This is the large wheel of the traction gearbox's first stage, running in an oil bath at up to 630 rpm.

Its partner is a 17-tooth pinion, module 2.5, right-hand helix of 15°, 26 mm wide, on a parallel shaft 110 mm away. The stage must reduce 4:1. The motor peaks at 55 N·m, so this wheel passes 220 N·m.

Take the upper face of the shaft's bearing inner ring as zero. The stationary bearing carrier is level with it. The partner's teeth lie from 4 to 30 mm above. The shaft is 28 mm in diameter up to 29 mm, with an 8 mm key 25 mm long, then threaded for a 40 mm nut that clamps the wheel down on the inner ring. The housing wall is 94 mm from the shaft's axis. We build 150 a year.

4:1 from 17 teeth gives 68, with a left-hand helix to match. The tip radius comes to 90.5 mm, 3.5 mm clear of the housing.

At a pitch radius of 88 mm, 220 N·m puts 2.5 kN on the teeth. Over the full 26 mm width the root sees roughly 90 MPa. Surface pressure matters more over years of running, so I use 16MnCr5, hobbed and case hardened, with the bore ground after hardening to run true.

The carrier is level with the inner ring, so a flat wheel would rub on it. A 42 mm hub, 4 mm long, rests on the ring alone and lifts the teeth into line with the pinion. The wheel ends 1 mm above the shaft's shoulder, so the nut clamps the wheel and not the shaft.

The broached keyway bears on the key with about 210 MPa at peak torque. That is the most heavily loaded spot, and only briefly so.

CAD program (CadQuery, mm):

```python
"""Shaft gear. z = 0 is the underside of its teeth, 4 above the upper face of the bearing's inner ring; the hub reaches down to that face."""

import math
import cadquery as cq


def tan(degrees):
    return math.tan(math.radians(degrees))


GEAR_MODULE = 2.5
GEAR_HELIX = 15
SHAFT_TEETH = 68
GEAR_Z = 374
GEAR_W = 26
SLEEVE_Z = (272, 370)
HELICAL_PLAY = 0.2
SHAFT_GEAR_BORE = 28


def gear_outline(module, teeth, helix=0.0, backlash=HELICAL_PLAY):
    """The transverse section of an involute gear of 20 degrees, with a tooth on +x."""
    slant = math.cos(math.radians(helix))
    pitch_r, pressure = module * teeth / slant / 2, math.atan(tan(20) / slant)
    base, root, tip = pitch_r * math.cos(pressure), pitch_r - 1.25 * module, pitch_r + module
    involute = lambda a: math.tan(a) - a
    half = lambda r: math.pi / teeth / 2 - backlash / pitch_r / 2 + involute(pressure) - involute(math.acos(min(base / r, 1)))
    spot = lambda r, a: (r * math.cos(a), r * math.sin(a))
    radii = [root + (tip - root) * k / 4 for k in range(5)]
    step = 2 * math.pi / teeth
    outline = cq.Workplane("XY").moveTo(*spot(root, -half(root)))
    for k in range(teeth):
        mid = k * step
        outline = (
            outline
            .spline([spot(r, mid - half(r)) for r in radii[1:]], includeCurrent=True)
            .threePointArc(spot(tip, mid), spot(tip, mid + half(tip)))
            .spline([spot(r, mid + half(r)) for r in radii[-2::-1]], includeCurrent=True)
            .threePointArc(spot(root, mid + step / 2), spot(root, mid + step - half(root)))
        )
    return outline.close()


def helical_teeth(teeth, hand):
    """The teeth of the first gearbox stage; hand is 1 for a right-hand helix."""
    pitch_r = GEAR_MODULE * teeth / math.cos(math.radians(GEAR_HELIX)) / 2
    twist = hand * math.degrees(GEAR_W * tan(GEAR_HELIX) / pitch_r)
    return gear_outline(GEAR_MODULE, teeth, GEAR_HELIX).twistExtrude(GEAR_W, twist)


KEY_WIDTH, KEY_DEEP = 8, 3.3  # DIN 6885: key width, depth in the hub
GEAR_HUB = GEAR_Z - SLEEVE_Z[1]

hub = cq.Workplane("XY").circle(42 / 2).extrude(-GEAR_HUB)

keyway = cq.Workplane("XY", origin=(0, 0, -GEAR_HUB)).box(
    SHAFT_GEAR_BORE / 2 + KEY_DEEP, KEY_WIDTH, GEAR_HUB + GEAR_W, centered=(False, True, False)
)

wheel = (
    helical_teeth(SHAFT_TEETH, -1)
    .union(hub)
    .faces("<Z").workplane(origin=(0, 0, -GEAR_HUB))
    .hole(SHAFT_GEAR_BORE)
    .edges("%CIRCLE").filter(lambda e: e.radius() < SHAFT_GEAR_BORE / 2 + 1)
    .chamfer(0.5)
    .cut(keyway)
)

result = wheel
```
